A camera control unit on a research robot needs a case, and this is its lower half. The unit measures 130 × 90 × 70 mm, weighs 0.7 kg and gives off 8 W.

Datum: front edge of the underside, at the centre. The unit stands between 45 and 135 mm back. Two M4 screws at x ±30, y 118 come up through a sloping stand and your part into the unit.

The cover is an inverted U of 1.5 mm sheet, 204 mm wide outside and 145 mm long, open at front and rear, with its roof's underside at 123.5 mm. M3 screws hold it from each side at y 47 and 98, z 11, and it comes off often. Leads enter at the front through two rubber grommets for 16 mm holes, at x −70, z 40 and 85.

It is for indoor use, one a year, and should look tidy.

The cover leaves the two ends open, so this half closes them: a floor with a wall folded up at the front and at the rear. The walls reach 122 mm, which leaves 1.5 mm under the roof for bending and paint.

The cover's screws need something to bite on. Short lips, 18 mm high and 80 mm long, are folded up at both sides, with their outer faces exactly at the cover's inner width of 201 mm. Each has two 4.2 mm holes for self-clinching M3 nuts, because 1.5 mm sheet is too thin for a thread that is used often.

Everything comes from one laser-cut blank of 5052-H32, which folds without cracking at a 1.5 mm inside radius. The floor and end walls are 195 mm wide, so they stop where the lips' bends begin. That leaves a 3 mm slit beside each edge of the end walls.

The unit's screws clamp the floor to the stand, so the thin sheet carries little. Paint finishes it.

The model, in CadQuery:

```python
"""Supply chassis."""

import cadquery as cq

CLEARANCE = {3: 3.4, 4: 4.5, 5: 5.5, 6: 6.6, 8: 9}
CLINCH = {3: (4.2, 6.3, 1.5), 4: (5.4, 7.9, 2), 6: (8.7, 11, 4)}  # self-clinching nuts: hole, body, height

SUPPLY = (204, 145, 125)
SUPPLY_T = 1.5
SUPPLY_LIP, SUPPLY_LIP_SCREWS, SUPPLY_SCREWS = (80, 18), [(47, 11), (98, 11)], [(-30, 118), (30, 118)]
SUPPLY_GROMMETS, GROMMET = [(-70, 85), (-70, 40)], (16, 9, SUPPLY_T)


def folded(width, length, height, t):
    """A sheet folded up at both ends of its length, bent at its own thickness."""
    outside = (
        cq.Workplane("XY")
        .box(width, length, height, centered=(True, True, False))
        .faces("<Z").edges("|X").fillet(2 * t)
    )
    inside = (
        cq.Workplane("XY")
        .box(width, length - 2 * t, height - t, centered=(True, True, False))
        .faces("<Z").edges("|X").fillet(t)
        .translate((0, 0, t))
    )
    return outside.cut(inside)


t, (width, length, height), (lip, lip_h) = SUPPLY_T, SUPPLY, SUPPLY_LIP

tray = folded(width - 6 * t, length, height - 2 * t, t)
lips = folded(lip, width - 2 * t, lip_h, t).rotate((0, 0, 0), (0, 0, 1), 90)

lip_holes = (
    cq.Workplane("YZ", origin=(-width / 2, 0, 0))
    .pushPoints(SUPPLY_LIP_SCREWS)
    .circle(CLINCH[3][0] / 2)
    .extrude(width)
)
screw_holes = cq.Workplane("XY").pushPoints(SUPPLY_SCREWS).circle(CLEARANCE[4] / 2).extrude(t)
grommet_holes = cq.Workplane("XZ").pushPoints(SUPPLY_GROMMETS).circle(GROMMET[0] / 2).extrude(-t)

result = (
    tray.union(lips)
    .translate((0, length / 2, 0))
    .cut(lip_holes)
    .cut(screw_holes)
    .cut(grommet_holes)
)
```
